- A drone's payload bay plugs itself in as it is pushed up into the fuselage. This part holds the bay's plug at the right height.
- Datum: top face of the bay's floor frame, midway between two holes; x across, y aft, z up, mm.
- Floor frame: 1.5 thick, with two 4.3 holes at x ±22.
- The plug's body is 18 × 7 and 5 deep, with solder tags and six wires below it. It stands upright at x 0, y 0.
- The plate with the mating socket has its underside at z 73 when the bay's soft rim is seated. The part must not carry the bay.
- The socket floats 0.5 each way.
- Push on mating: about 8 N.
- Free space: y −20 to 20, x ±45; above z 69 only y −10 to 20, as a circuit board hangs under the socket's plate.
- 1,000 a year.

The plug must stand 72 mm above a thin frame, take 8 N and leave its wires free. A small bridge does that. I sinter it in PA12, which gives the slanting legs and the pegs in one piece without a tool.

The crown is 24 × 10 × 3 mm, with a window that takes the plug with 0.3 mm play for glue. It ends at z 72.2, 0.8 mm short of the plate, so the bay seats on its rim and not on the post.

Two legs, 10 mm wide and 1.4 mm thick, spread from the crown to the holes, and the wires hang between them. Even if the crown sways, each buckles only at about 7 N, against 4 N on mating. Feet of 8 × 10 mm give area for the bond, and 4 mm pegs through the frame set the position. The socket's float takes up what error remains.

The model, in CadQuery:

```python
"""Plug post. Ends short of the socket's plate, so that the bay seats on its foam rim. The brief's datum lies at x 0, y 462, z 28 here."""

import cadquery as cq

BOND = 0.3
PLATE = 1.5
LONGERON_Z = 107.5
LONGERON_D = 10
DECK_TOP = LONGERON_Z - LONGERON_D / 2
DECK_Z = DECK_TOP - PLATE
SIGNAL_PLUG = (18, 7, 8, 2)
LEDGE_Z = 26.5
BAY_PLUG_Y, BAY_PLUG_GAP = 462, 0.8
POST_PEG_X, PEG_D = 22, 4


top, crown = LEDGE_Z + PLATE, DECK_Z - BAY_PLUG_GAP

plug_window = (
    cq.Workplane("XY", origin=(0, BAY_PLUG_Y, crown))
    .rect(SIGNAL_PLUG[0] + BOND, SIGNAL_PLUG[1] + BOND)
    .extrude(-3)
    .edges("|Z")
    .fillet(1)
)
part = (
    cq.Workplane("XY", origin=(0, BAY_PLUG_Y, crown))
    .rect(24, 10)
    .extrude(-3)
    .cut(plug_window)
)

for side in (1, -1):
    x = side * POST_PEG_X
    leg = (
        cq.Workplane("XZ", origin=(0, BAY_PLUG_Y, 0))
        .polyline([(x, top), (x + side * 1.4, top), (side * 12, crown), (side * 10.6, crown)])
        .close()
        .extrude(5, both=True)
    )
    foot = cq.Workplane("XY", origin=(x, BAY_PLUG_Y, top)).rect(8, 10).extrude(2)
    peg = cq.Workplane("XY", origin=(x, BAY_PLUG_Y, LEDGE_Z)).circle(PEG_D / 2).extrude(PLATE)
    part = part.union(leg).union(foot).union(peg)

result = part
```
